The small wheel at the end of a robot's flipper turns on two ball bearings. This part carries them on the flipper's tip.

- Datum: the holder's face, on the wheel's axis; distances run towards the wheel.
- Holder: an 8 mm hole 2.3 mm deep, with an M5 thread beyond it.
- Bearings: two of 8 x 19 x 6 mm with 1 mm between them, filling 2 to 15 mm from the datum. Their outer rings are fixed in the wheel's hub.
- The wheel's middle lies at 6 mm.
- Tightening the assembly must not squeeze the bearings together.
- Load: 360 N across the axis, in a drop.
- Wheel and bearings come off for service with one hand tool.
- Mud and water; 400 a year.

One M5 screw through the middle can hold everything, so the axle is a sleeve with a 5.2 mm bore. It is turned from 303 stainless, which machines well and stands the wet.

A 2 mm pilot of 7.97 mm centres it in the holder. An 11 mm collar, 2 mm thick, rests on the holder's face and stops the first bearing's inner ring without touching the outer one. The seat is 7.99 mm, so the bearings slide on by hand.

The seat is 13.05 mm long and the bearings take 13. The washer under the screw's head therefore lands on the axle's end and leaves 0.05 mm of play, as long as the sleeve holds its length. It takes the screw's pull on 29 mm². Tighten to 3 N m: that gives some 3 kN and 104 MPa, and shortens the seat by under 0.01 mm. At 8 N m it would be some 280 MPa, and annealed 303 yields at 210 to 240, so the bearings could be squeezed after all.

The wall is only 1.4 mm. At the collar the load's lever is 4 mm: 360 x 4 / 41 mm³ = 35 MPa. At the holder, 360 x 6 mm tilts a collar of 5.5 mm radius with some 390 N, well within the screw's preload.

CAD program (FreeCAD, mm):

```python
"""Tip axle. z = 0 is the collar's face on the bearings' side, 2 mm from the holder's face; +Z points to the holder, against the brief's distances."""

import FreeCAD as App
import Part
from FreeCAD import Vector

SLIP = 0.03  # comes off a shaft or spigot that slides into its bore
FLIPPER_W, FLIPPER_Z = 24, 137
TIP_WHEEL_W = FLIPPER_W - 4
SHAFT_END = 149
PLATE_Z = SHAFT_END
TAIL_T = 6
TIP_BEARING = (8, 19, 6)  # 698
TIP_HUB_Z = FLIPPER_Z - TIP_WHEEL_W / 2
TIP_SHOULDER = (17, 1)
TIP_COLLAR_D = 11
TIP_PILOT_L = 2
TIP_END_PLAY = 0.05
TIP_SHOULDER_AT = 7
TIP_INNER_Z, TIP_COLLAR_Z = TIP_HUB_Z + TIP_SHOULDER_AT - TIP_BEARING[2], TIP_HUB_Z + TIP_SHOULDER_AT + TIP_SHOULDER[1] + TIP_BEARING[2]


def chamfered(steps, inward):
    """Points (diameter, z) of a turned outline. A third number chamfers that corner; inward is -1 outside and 1 in a bore."""
    points = []
    for k, (d, z, *c) in enumerate(steps):
        if not c:
            points.append((d, z))
        elif k + 1 < len(steps) and steps[k + 1][0] == d:
            points += [(d + 2 * inward * c[0], z), (d, z + c[0])]
        else:
            points += [(d, z - c[0]), (d + 2 * inward * c[0], z)]
    return points


def turned(outside, inside):
    """A turned body about Z."""
    outer = chamfered(outside, -1)
    inner = chamfered(inside, 1)
    points = [Vector(d / 2, 0, z) for d, z in outer + inner[::-1]]
    section = Part.Face(Part.makePolygon(points + points[:1]))
    return section.revolve(Vector(0, 0, 0), Vector(0, 0, 1), 360)


TIP_SEAT_L, TIP_COLLAR_T = TIP_COLLAR_Z - TIP_INNER_Z + TIP_END_PLAY, PLATE_Z - TAIL_T - TIP_COLLAR_Z
TIP_AXLE = ([(TIP_BEARING[0] - 0.01, -TIP_SEAT_L, 0.3), (TIP_BEARING[0] - 0.01, 0), (TIP_COLLAR_D, 0), (TIP_COLLAR_D, TIP_COLLAR_T), (TIP_BEARING[0] - SLIP, TIP_COLLAR_T), (TIP_BEARING[0] - SLIP, TIP_COLLAR_T + TIP_PILOT_L, 0.3)],
            [(5.2, -TIP_SEAT_L), (5.2, TIP_COLLAR_T + TIP_PILOT_L)])

result = turned(*TIP_AXLE)
Part.show(result)
```
